Two bulkheads in a glider's dry hull must stay 661.5 mm apart, face to face. Between them a battery slides and rolls, sweeping a cylinder of 88.5 mm radius about the hull's axis. The hull tube around it has an inside radius of 103.6 mm.

Your part ties the bulkheads together at four places, 96 mm from the axis and at 45° to the vertical. An M5 x 20 screw comes through each 10 mm thick bulkhead at each place. The parts go in from the side, after both bulkheads are on. Springs at the bow pull on the four together with 840 N. With the glider on end another 80 N comes on or off; before the springs are fitted, the same 80 N can push. Yearly need: 48.

The free ring between battery and tube is 15 mm wide. A 10 mm round bar on the 96 mm circle leaves 2.5 mm to the battery's sweep and 2.6 mm to the tube.

Load hardly matters. Each rod carries up to 230 N of pull, or 4 MPa on the 59 mm² round its thread. The 20 N of push before the springs are on is far below the buckling load, π² x 69,000 x 491/661.5² = 760 N.

So it is stock 6061 bar, sawn to 661.5 mm; all four must match, because their length sets the bulkheads parallel. Each end has an M5 thread 15 mm deep. The screw reaches 10 mm into it, two diameters, and can't bottom. With plain ends and no spigots the rod slips in sideways between the bulkheads. It stays bare.

The model, in OpenSCAD:

```openscad
// Chassis rod, along x from the middle of its aft end. The hull's stations count forward from the middle of the wing root.

$fn = 96;

HULL_AFT = -665;
HULL_FORE = 850;
SPIGOT_L = 27.5;
END_FRAME_T = 8;
BULKHEAD_T = 10;
BAY_L = 380;
ROD_D = 10;
END_THREAD = 15;
FORE_GAP = 2.5; // play at the chassis's bow end, so that the sea's 76 kN goes through the hull tube alone
CHASSIS_AFT = HULL_AFT + SPIGOT_L;
CHASSIS_FORE = HULL_FORE - SPIGOT_L - FORE_GAP;
AFT_BAY = CHASSIS_AFT + END_FRAME_T;
AFT_WALL = AFT_BAY + BAY_L + BULKHEAD_T;
FORE_BAY = CHASSIS_FORE - END_FRAME_T - BAY_L;
FORE_WALL = FORE_BAY - BULKHEAD_T;
ROD_L = FORE_WALL - AFT_WALL;
PITCH = 0.8; // M5
eps = 0.01;

module bore(d, depth) {
    translate([0, 0, -depth])
        cylinder(d = d, h = depth + eps);
}

// A blind thread, drilled three pitches deeper.
module tapped(d, depth) {
    bore(d, depth);
    bore(d - PITCH, depth + 3 * PITCH);
}

module tapped_ends(length) {
    translate([length, 0, 0])
        rotate([0, 90, 0])
            tapped(5, END_THREAD);
    rotate([0, -90, 0])
        tapped(5, END_THREAD);
}

module rod() {
    difference() {
        rotate([0, 90, 0])
            cylinder(d = ROD_D, h = ROD_L);
        tapped_ends(ROD_L);
    }
}

rod();
```
